A drone's battery is strapped up against the underside of an aluminium plate. Something must lie between them to stop the pack sliding and to keep it off the metal.

The pack's top face is 76 x 29 mm, and it weighs 68 g. A hard landing upside down is about 12 g, so the pack then presses with some 8 N. In the plate, centred over the pack, are flush screw heads 4.5 mm across at (±12.75, ±12.75) and (±21.3, ±8.4) mm. They must stay reachable with a key. Every millimetre of height here is taken from the cage's spring travel, so use no more than 2. It must stay on the plate when the pack is changed. 2,000 a year.

Grip and cushioning both ask for rubber. EPDM strip with an adhesive back stays on the plate while batteries come and go, and needs no screw.

The screw heads set the outline. Across the pack the inner four begin 10.5 mm from the centre, and along it the outer four begin at 19 mm. A pad of 36 x 20 mm fits between them with at least 0.5 mm to spare, so each screw can be turned without peeling it off. That still leaves about 710 mm² against the pack, and 8 N on it is only 0.011 MPa.

It is 1.5 mm thick, within the height allowed. The corners have a 3 mm radius, because square ones lift first. A plain outline in thin strip suits a steel-rule die.

The part in CadQuery (millimetres):

```python
"""Battery pad. Cushions the battery and stops it sliding"""

import cadquery as cq

CUSHION, CUSHION_R = (36, 20, 1.5), 3

pad = (
    cq.Workplane("XY")
    .box(*CUSHION, centered=(True, True, False))
    .edges("|Z")
    .fillet(CUSHION_R)
)

result = pad
```
